Four bow handles lift an 88 kg robot by straps. Each is fixed to a thin sloping cover, and this part carries its pull into the deck below. Measure from the deck's top edge, at the handle's middle.

- Cover: 2 mm sheet. Its inner face starts 5.2 mm above the deck's edge and rises inward at 45°.
- Handle: 100 mm long, with two M4 threads 80 mm apart. The screws come from inside, square to the cover, and cross its inner face 12.6 mm up.
- Deck: two M4 screws from below, 36 mm apart and 7 mm inward.
- Pull: 250 N straight up, 5 mm outside the deck's edge.
- Room: 30 mm inward.
- Yearly need: 800.

The pull passes 12 mm outside the deck screws, so it tries to tip the part as well as lift it. The part must be a stiff block with a broad foot. I use a slanting strip of 6063, 12 mm thick, sawn to length.

Its upper face lies flat behind the cover, and its foot is cut level. The foot reaches 4.8 mm inward of the screws. Tipping adds 250 × 12.3/4.8 = 640 N to the lift, so the two M4 screws share about 890 N, or some 50 MPa each. That is comfortable.

The 104 mm length backs both ends of the handle. Plain 4.5 mm holes let its screws through from inside, so no head shows or catches water. The deck threads are 7.2 mm deep, about as much as the slanting section allows.

The model, in CadQuery:

```python
"""Handle rail. x runs along it from the handle's middle, y points outward and z up; the deck's top edge lies at y = 190, z = 366."""

import math
import cadquery as cq

THIN = 2
DECK_T = 4
CLEAR = {2: 2.4, 3: 3.4, 4: 4.5, 5: 5.5, 6: 6.6, 8: 9}  # clearance holes
PITCH = {2: 0.4, 3: 0.5, 4: 0.7, 5: 0.8, 6: 1, 8: 1.25, 12: 1}  # ISO coarse; M12 is fine
HULL_Z1 = 362
DECK_Z = HULL_Z1 + DECK_T
COVER_W = 198
HANDLE_Z, HANDLE_PITCH = 380, 80
HANDLE_RAIL_L, HANDLE_RAIL_T, HANDLE_RAIL_Y, HANDLE_RAIL_PITCH = 52, 12, 183, 36  # takes a handle's load into the deck


def sin(degrees):
    return math.sin(math.radians(degrees))


def tap(place, m, depth):
    """Blind thread, over three more pitches of tapping drill and its point."""
    core, deep = m - PITCH[m], depth + 3 * PITCH[m]
    return (
        cq.Workplane("XZ", origin=place)
        .polyline([(0, -0.5), (m / 2, -0.5), (m / 2, depth), (core / 2, depth), (core / 2, deep), (0, deep + 0.3 * core)])
        .close()
        .revolve(360, (0, 0, 0), (0, 1, 0))
    )


HANDLE = cq.Plane(origin=(0, COVER_W + DECK_Z - HANDLE_Z, HANDLE_Z), xDir=(1, 0, 0), normal=(0, 1, 1))


def handle_rail_section():
    """A slanting strip that stands on the deck and lies under the cover's slope."""
    reach, edge, high, back = COVER_W - THIN / sin(45), COVER_W - 8, 22, HANDLE_RAIL_T * sin(45)
    return [(reach - 2 * back, DECK_Z), (edge, DECK_Z), (edge, DECK_Z + reach - edge), (reach - high, DECK_Z + high), (reach - high - back, DECK_Z + high - back)]


rail = (
    cq.Workplane("YZ")
    .polyline(handle_rail_section())
    .close()
    .extrude(HANDLE_RAIL_L, both=True)
    .copyWorkplane(cq.Workplane(HANDLE))
    .pushPoints([(s * HANDLE_PITCH / 2, 0) for s in (-1, 1)])
    .hole(CLEAR[4])
)
for s in (-1, 1):
    rail = rail.cut(tap((s * HANDLE_RAIL_PITCH / 2, HANDLE_RAIL_Y, DECK_Z), 4, 7.2))

result = rail
```
